Between some drawer fronts of a dental cabinet there is a finger gap, and something dark must close the view into the cabinet there without taking the room for fingertips; 200 a year. The cabinet's posts stand 690 mm apart, each with an M3 nut in its face 8 mm behind the front plane, and from the height of those nuts the gap reaches 13 down and 14 up. The drawer fronts are 10 deep and can be pushed in another 3, the drawer boxes behind them pass 16 below and 17 above the nuts, and the strip carries no load.

Nothing rests on it, so it is 1 mm DC01 sheet, cut, folded at both ends and powdered black to read as a shadow.

The face is 22 high, centred on the nuts. It stays 2 and 3 mm clear of the fronts, and at least 5 clear of the moving boxes. It stands 13.5 behind the front plane, just beyond the 13 that a pushed front reaches, and the recess before it is left for fingertips.

The tabs fold forward, 11 deep, and lie against the posts. Their 3.4 mm holes meet the nuts at 8, where a driver reaches them from the front while the drawers are out.

The strip is 689 over the tabs, 1 less than the space between the posts, so that it goes in freely. At the full 690, powder of some 0.08 on each tab would make it 0.16 too wide, before any error in folding, and that alone bows a strip of this length by about 6. At 689 the powder leaves 0.84 for the folding; the screws then draw the tabs out to the posts and pull the strip taut.

A flat strip this long and thin gives under a fingertip. I accept that, since people pull on the drawer's edge and not on the strip.

CAD program (CadQuery, mm):

```python
"""Shadow strip narrow."""

import cadquery as cq

CAB_W = 730
HALF = CAB_W / 2
DRAWER_T = 1
JAMB_W = 20
OPENING = HALF - JAMB_W
STRIP_Y = 14.5
STRIP_TAB = 11
STRIP_SCREW_Y = 8
STRIP_PLAY = 0.5  # at each end, for powder and folding; the screws take it up
STRIP_H = {"narrow": 22, "wide": 66}
CLEAR = {2: 2.4, 2.5: 2.9, 3: 3.4, 4: 4.5, 5: 5.5, 6: 6.6, 10: 11}


def block(length, depth, height, r):
    """A block from the tab ends towards the front, with its front upright edges rounded."""
    return (
        cq.Workplane("XY", origin=(0, STRIP_Y - STRIP_TAB, 0))
        .box(length, depth, height, centered=(True, False, True))
        .edges("|Z and >Y")
        .fillet(r)
    )


kind = "narrow"
length = 2 * (OPENING - STRIP_PLAY)

# A sheet with a tab bent back at each end, of outer radius 2 t
strip = block(length, STRIP_TAB, STRIP_H[kind], 2 * DRAWER_T).cut(
    block(length - 2 * DRAWER_T, STRIP_TAB - DRAWER_T, STRIP_H[kind], DRAWER_T)
)

# Screw holes through both tabs
screws = (
    cq.Workplane("YZ", origin=(-OPENING, STRIP_SCREW_Y, 0))
    .circle(CLEAR[3] / 2)
    .extrude(2 * OPENING)
)

result = strip.cut(screws)
```
